- Carries the electronics of a radio controlled boat, so that they are mounted on the bench and go into their box as one unit.
- Datum: middle of the box, x along and y up. Inside it measures 312 × 222 mm.
- Four seats with M4 inserts at (±138, ±78). Lid columns, 16 mm round, at x = 0 and ±147, y = ±102.
- Circuit board on twelve M3 points: x = -63, 10 and 112; y = -85, -30, 26 and 81. It needs an air gap behind it.
- Contactor: M4 at (-108, -49) and (-108, 5). Receiver and fuse: M4 at x = -136 and -80, y = 62 and 28.
- Vibration, some damp. 30 per year.

Everything screws on from the front, because nobody can reach behind the panel once it is in the box. The panel itself must therefore hold the threads. At 4 mm thick it gives an M4 screw more than five turns, so the six holes for contactor, receiver and fuse are tapped straight into it.

Flat 5052 sheet is laser-cut to 296 × 186 mm with 8 mm corner radii. The height leaves 1 mm to the lid columns above and below.

The twelve board points are 4.2 mm holes for pressed-in standoffs, which hold the board off the metal. Four 4.5 mm holes fit over the seats' M4 screws.

The laser cuts the outline. The standoff holes and threads are then drilled and tapped in a jig, for a truer size than a cut edge gives.

CAD program (CadQuery, mm):

```python
"""Panel."""

import cadquery as cq

SIDES = -1, 1
M4_HOLE = 4.5
PANEL_L = 296
PANEL_H = 186
PANEL_T = 4
PANEL_NOTCH = 8
PANEL_SCREWS = [(x, y) for x in (-138, 138) for y in (-78, 78)]
STANDOFF_D = 4.2
CONTACTOR_AT = (-108, -22)
CONTACTOR_SCREWS = 54
RECEIVER_AT, FUSE_AT, UNIT_SCREWS = (-108, 62), (-108, 28), 56
BOARD_AT = (32, -2)
BOARD_SCREWS = [(x, y) for x in (-95, -22, 80) for y in (-83, -28, 28, 83)]  # one stands near each fuse and plug
CONTACTOR_HOLES = [(CONTACTOR_AT[0], CONTACTOR_AT[1] + k * CONTACTOR_SCREWS / 2) for k in SIDES]
UNIT_HOLES = CONTACTOR_HOLES + [(x + k * UNIT_SCREWS / 2, y) for x, y in (RECEIVER_AT, FUSE_AT) for k in SIDES]
STANDOFFS = [(BOARD_AT[0] + x, BOARD_AT[1] + y) for x, y in BOARD_SCREWS]

result = (
    cq.Workplane("XY")
    .rect(PANEL_L, PANEL_H)
    .extrude(PANEL_T)
    .edges("|Z")
    .fillet(PANEL_NOTCH)
    .faces(">Z")
    .workplane(origin=(0, 0, 0))
    .pushPoints(PANEL_SCREWS)
    .hole(M4_HOLE)
    .pushPoints(STANDOFFS)
    .hole(STANDOFF_D)
    .pushPoints(UNIT_HOLES)
    .hole(4)
)
```
